Front skin of the operating console on a screwdriving robot whose deck is 900 mm above the floor. The operator stands.

- It is as wide as the base, 760 mm, and continues the deck's surface at the front of the frame.
- Touch panel: bezel 226 × 163 mm, cut-out 192 × 138 mm, 28 mm deep.
- Six 22 mm controls, three on each side: holes 22.3 mm, 40 mm deep behind the skin. One has a 42 mm mushroom head that people hit in a hurry.
- Two 19 mm lamps, holes 19.4 mm.
- Leads need room between the controls and the frame.
- The stand's front face lies 64 mm ahead of the frame, from 178 mm below the deck downward.
- End cheeks and fixing tabs are welded to the skin. A floor is welded between the cheeks and ends 0.5 mm behind the skin.
- 200 a year.

Seen from above, an upright panel is hard to read and a flat one takes floor space. I lean the face 22° from upright. The skin is then 96 mm deep and 203 mm high.

It is one piece of 1.5 mm DC01, a soft steel that bends and welds well. All openings are laser-cut in the flat. The top edge and the knee are rolled, to 15 and 24 mm inside radius, so no sharp edge faces the operator. Between these curves 165 mm stays flat, just enough for the 163 mm bezel.

The controls are 64 mm apart, which leaves about 27 mm between the mushroom head and its neighbour. Behind their 40 mm bodies some 20 mm remains for leads.

The lower edge turns in by a 29 mm lip, which stiffens it and ends 3 mm in front of the stand.

The part in build123d (millimetres):

```python
"""Console."""

import cmath
import math
from build123d import *

UP, DOWN, RIGHT, LEFT, BACK, FORWARD = (Vector(v) for v in ((0, 0, 1), (0, 0, -1), (1, 0, 0), (-1, 0, 0), (0, 1, 0), (0, -1, 0)))
CUT = Mode.SUBTRACT


def both(half, middle=0):
    """The two places half to each side of middle."""
    return (middle - half, middle + half)


def row(count, pitch, middle=0):
    return tuple(middle + (k - (count - 1) / 2) * pitch for k in range(count))


def sin(degrees):
    return math.sin(math.radians(degrees))


def cos(degrees):
    return math.cos(math.radians(degrees))


def tan(degrees):
    return math.tan(math.radians(degrees))


SHEET, BEND_R = 1.5, 1.5
HALF_W = 380
CONSOLE_TOP, CONSOLE_DEPTH, CONSOLE_H, CONSOLE_LEAN, CONSOLE_LIP = 28, 96, 203, 22, 29
CONSOLE_R = 15
CONSOLE_KNEE_R = 24
SCREEN_CUT = (192, 138)
SCREEN_DROP = 95
BUTTON_HOLE, BUTTON_X, BUTTON_DROP = 22.3, row(3, 64, 261), 87  # IEC 60947-5-1 panel hole
LAMP_HOLE, LAMP_DROP = 19.4, 35


def outline(corners):
    """A face through corners (u, v); a third number rounds that corner."""
    with BuildSketch() as sketch:
        Polygon(*[c[:2] for c in corners], align=None)
        for u, v, radius in (c for c in corners if len(c) == 3 and c[2]):
            fillet(sketch.vertices().sort_by_distance((u, v, 0))[0], radius)
    return sketch.sketch


def sheet_sides(line, t):
    """Both faces of sheet that lies t thick to the left of a line of corners (u, v, inside bend radius)."""
    points = [complex(*c[:2]) for c in line]
    ways = [(b - a) / abs(b - a) for a, b in zip(points, points[1:])]
    near, far = [], []
    for corner, point, before, after in zip(line, points, ways[:1] + ways, ways + ways[-1:]):
        turn = cmath.phase(after / before)
        other = point + 1j * before * cmath.rect(t / math.cos(turn / 2), turn / 2)
        radii = (0, 0) if len(corner) == 2 else (corner[2] + t, corner[2]) if turn > 0 else (corner[2], corner[2] + t)
        near.append((point.real, point.imag, radii[0]))
        far.append((other.real, other.imag, radii[1]))
    return near, far


def folded(line, t=SHEET):
    """The section of bent sheet."""
    near, far = sheet_sides(line, t)
    return outline(near + far[::-1])


def along_x(sketch, span, mode=Mode.ADD):
    """Extrudes a sketch in y, z over a span of x."""
    extrude(Plane.YZ.offset(min(span)) * sketch, abs(span[1] - span[0]), dir=RIGHT, mode=mode)


KNEE = (CONSOLE_DEPTH - CONSOLE_TOP) / tan(CONSOLE_LEAN)
CONSOLE_LINE = [(-0.3, 0), (-CONSOLE_TOP, 0, CONSOLE_R), (-CONSOLE_DEPTH, -KNEE, CONSOLE_KNEE_R), (-CONSOLE_DEPTH, -CONSOLE_H, BEND_R), (CONSOLE_LIP - CONSOLE_DEPTH, -CONSOLE_H)]
PANEL = Plane((0, -CONSOLE_TOP, 0), x_dir=RIGHT, z_dir=(0, -cos(CONSOLE_LEAN), sin(CONSOLE_LEAN)))

with BuildPart() as piece:
    along_x(folded(CONSOLE_LINE), both(HALF_W))
    with BuildSketch(PANEL):
        with Locations((0, -SCREEN_DROP)):
            RectangleRounded(*SCREEN_CUT, 1)
        with Locations(*[(side * x, -BUTTON_DROP) for side in both(1) for x in BUTTON_X]):
            Circle(BUTTON_HOLE / 2)
        with Locations(*[(x, -LAMP_DROP) for x in both(BUTTON_X[2])]):
            Circle(LAMP_HOLE / 2)
    extrude(amount=2 * SHEET, both=True, mode=CUT)

result = piece.part
```
